Join a drone's motor to its carbon arm tube. Datum: where rotor axis (z, up) and tube axis (x, outward) cross.

- Tube: 50 mm with a 2 mm wall, ends at x −74; a 5.1 mm hole on top at x −108 must set the seat's angle.
- Motor: foot on z 38; four M6 screws from below at (±19, ±19); 44 mm pilot down to z 36; in it, flush with its end, a bearing's 35 mm outer ring, which needs a stop below; a 23 mm shaft end below it. Cooling air rises through motor openings 13 mm wide on a 29.5 mm radius, at 0° and 180°, their round ends centred 20° to either side.
- Controller: on z 38, M4 at x −126 and −93, y ±22; its lead block, 18 × 30 mm, passes down at x −57.
- Shroud: halves bear at y ±30; M4 screws at x −10, z 22 and x −100, z 12.

Rotor lift is 540 N, torque 33 N m. Rain, dust. It must come off the tube for repair. 1,600 a year.

Tube, flat top and shroud faces all run along x, so I start from a hollow 6061-T6 extrusion, sawn to 171 mm and then machined. The sides lie at y ±30 and the top at z 38, where the neighbours need them.

The tube sits in a bored socket, 58 mm engaged. A 4 mm slit below it and two M5 screws clamp it without glue, so it can be taken off. A short M5 screw, sunk in the top, stands in the tube's hole and sets the angle.

Under the motor, the section is cut back to a channel with 4 mm sides and a 5.5 mm top, which lets air rise. A 22 × 38 mm window passes the controller's leads. Beside it the lift gives 540 × 0.057 = 31 N m, or about 11 MPa, low enough for a load that never stops varying.

The pilot's recess goes to z 35.8, so the motor rests on its foot and not on the pilot. A 30 mm hole clears the shaft end and leaves a 2.5 mm ledge under the bearing's outer ring, to stop it should it slip.

The part in CadQuery (millimetres):

```python
"""Motor seat."""

import math

import cadquery as cq

CLEAR = {3: 3.4, 4: 4.5, 5: 5.5, 6: 6.6, 8: 9}
PITCH = {3: 0.5, 4: 0.7, 5: 0.8, 6: 1, 8: 1.25}
CORE = {3: 2.5, 4: 3.3, 5: 4.2, 6: 5, 8: 6.8}
SINK, THREAD_DEPTH = {3: 6.5, 5: 9.5, 8: 15}, {4: 10, 6: 15}  # counterbores; blind threads in aluminium
LEAD_IN = 0.5
ARM_D = 50
ARM_WALL = 2
SOCKET_D, SLIP = ARM_D + 0.2, 0.05  # the tube strays 0.1; play of a pilot
SEAT_X0, SEAT_X1, SOCKET_END, SEAT_HALF, SEAT_Z, SEAT_T, SEAT_RIB = -132, 39, -70, 30, 38, 5.5, 4
SEAT_KNEE, SEAT_KEEL, SEAT_TIP_Z, SLIT = -8, (9, -39), 24, 4
CLAMP_SCREWS = (-119, -85)
CLAMP_Z = -31.5
KEY_X = -108
KEY_L = 8
KEY_SEAT = ARM_D / 2 - ARM_WALL + KEY_L  # the key screw's end stands in the tube's hole, flush with the bore, and sets the rotor's tilt; the clamp holds the seat
MOTOR_SCREWS = [(x, y) for x in (-19, 19) for y in (-19, 19)]
ESC_SCREWS = [(x, y) for x in (-126, -93) for y in (-22, 22)]
ESC_WINDOW = (-57, 22, 38)  # centre, length, width
SHROUD_SCREWS = [(-10, 22), (-100, 12)]
BEARING_Z = (36, 72)
RECESS_Z = BEARING_Z[0] - 0.2  # the motor's bearings are glued into its housing; the recess's floor is a second stop for their outer rings
PILOT_D = 44
LIP_D = 30
CARRIER_WINDOW = (29.5, 13, 20)


def drill_depth(size, depth):
    return depth + 3 * PITCH[size]


def seat_section():
    half = [SEAT_KEEL, (SEAT_HALF, SEAT_KNEE), (SEAT_HALF, SEAT_Z)]
    return half + [(-y, z) for y, z in reversed(half)]


def air_window():
    """The cutter of the window on +x: an arc-shaped slot with round ends."""
    radius, width, spread = CARRIER_WINDOW
    outer, inner = radius + width / 2, radius - width / 2
    c, s = math.cos(math.radians(spread)), math.sin(math.radians(spread))
    tip = (radius * c - width / 2 * s, radius * s + width / 2 * c)
    return (
        cq.Workplane("XY", origin=(0, 0, SEAT_Z))
        .moveTo(outer * c, -outer * s)
        .threePointArc((outer, 0), (outer * c, outer * s))
        .threePointArc(tip, (inner * c, inner * s))
        .threePointArc((inner, 0), (inner * c, -inner * s))
        .threePointArc((tip[0], -tip[1]), (outer * c, -outer * s))
        .close()
        .extrude(-SEAT_T)
    )


socket = cq.Workplane("YZ", origin=(SEAT_X0, 0, 0)).circle(SOCKET_D / 2).extrude(SEAT_X1 - SEAT_X0)
seat = (
    cq.Workplane("YZ", origin=(SEAT_X0, 0, 0))
    .polyline(seat_section())
    .close()
    .extrude(SEAT_X1 - SEAT_X0)
    .cut(socket)
    .faces("<X")
    .edges("%CIRCLE")
    .chamfer(LEAD_IN)
)

waste = (
    cq.Workplane("XZ")
    .polyline([(SOCKET_END, -60), (SEAT_X1, -60), (SEAT_X1, SEAT_TIP_Z), (SOCKET_END, SEAT_KNEE)])
    .close()
    .extrude(SEAT_HALF, both=True)
    .edges(cq.selectors.NearestToPointSelector((SOCKET_END, 0, SEAT_KNEE)))
    .fillet(9)
)
seat = seat.cut(waste)

pocket = (
    cq.Workplane("XY", origin=(0, 0, SEAT_Z - SEAT_T))
    .rect(-2 * SOCKET_END, 2 * (SEAT_HALF - SEAT_RIB))
    .extrude(-80)
    .edges("|Z")
    .fillet(9)
)
# the pocket begins at the socket's end and runs out past the tip
pocket = pocket.translate((SOCKET_END - pocket.val().BoundingBox().xmin, 0, 0))
seat = seat.cut(pocket)

esc_window = (
    cq.Workplane("XY", origin=(ESC_WINDOW[0], 0, SEAT_Z))
    .rect(*ESC_WINDOW[1:])
    .extrude(-SEAT_T)
    .edges("|Z")
    .fillet(6)
)
seat = (
    seat.cut(esc_window)
    .cut(cq.Workplane("XY", origin=(0, 0, SEAT_Z)).circle(LIP_D / 2).extrude(-SEAT_T))
    .cut(air_window())
    .cut(air_window().rotate((0, 0, 0), (0, 0, 1), 180))
    .cut(
        cq.Workplane("XY", origin=(0, 0, SEAT_Z))
        .pushPoints(MOTOR_SCREWS)
        .circle(CLEAR[6] / 2)
        .extrude(-SEAT_T)
    )
    .cut(
        cq.Workplane("XY", origin=(0, 0, SEAT_Z))
        .circle((PILOT_D + SLIP) / 2)
        .extrude(RECESS_Z - SEAT_Z)
    )
)

slit = cq.Workplane("XY", origin=(SEAT_X0, -SLIT / 2, SEAT_KEEL[1])).box(
    SOCKET_END - SEAT_X0, SLIT, -SEAT_KEEL[1], centered=False
)
seat = seat.cut(slit)

for x in CLAMP_SCREWS:
    seat = (
        seat.cut(
            cq.Workplane("XZ", origin=(x, SEAT_KEEL[0], CLAMP_Z)).circle(SINK[5] / 2).extrude(-SEAT_HALF)
        )
        .cut(cq.Workplane("XZ", origin=(x, 0, CLAMP_Z)).circle(CLEAR[5] / 2).extrude(-SEAT_HALF))
        .cut(cq.Workplane("XZ", origin=(x, 0, CLAMP_Z)).circle(5 / 2).extrude(SEAT_HALF))
    )

seat = seat.cut(cq.Workplane("XY", origin=(KEY_X, 0, 0)).circle(5 / 2).extrude(SEAT_Z)).cut(
    cq.Workplane("XY", origin=(KEY_X, 0, KEY_SEAT)).circle(SINK[5] / 2).extrude(SEAT_Z - KEY_SEAT)
)

# blind metric threads, with their core holes three pitches deeper
for d, depth in ((4, THREAD_DEPTH[4]), (CORE[4], drill_depth(4, THREAD_DEPTH[4]))):
    seat = seat.cut(
        cq.Workplane("XY", origin=(0, 0, SEAT_Z)).pushPoints(ESC_SCREWS).circle(d / 2).extrude(-depth)
    )

seat = seat.cut(
    cq.Workplane("XZ").pushPoints(SHROUD_SCREWS).circle(4 / 2).extrude(SEAT_HALF, both=True)
)

result = seat
```
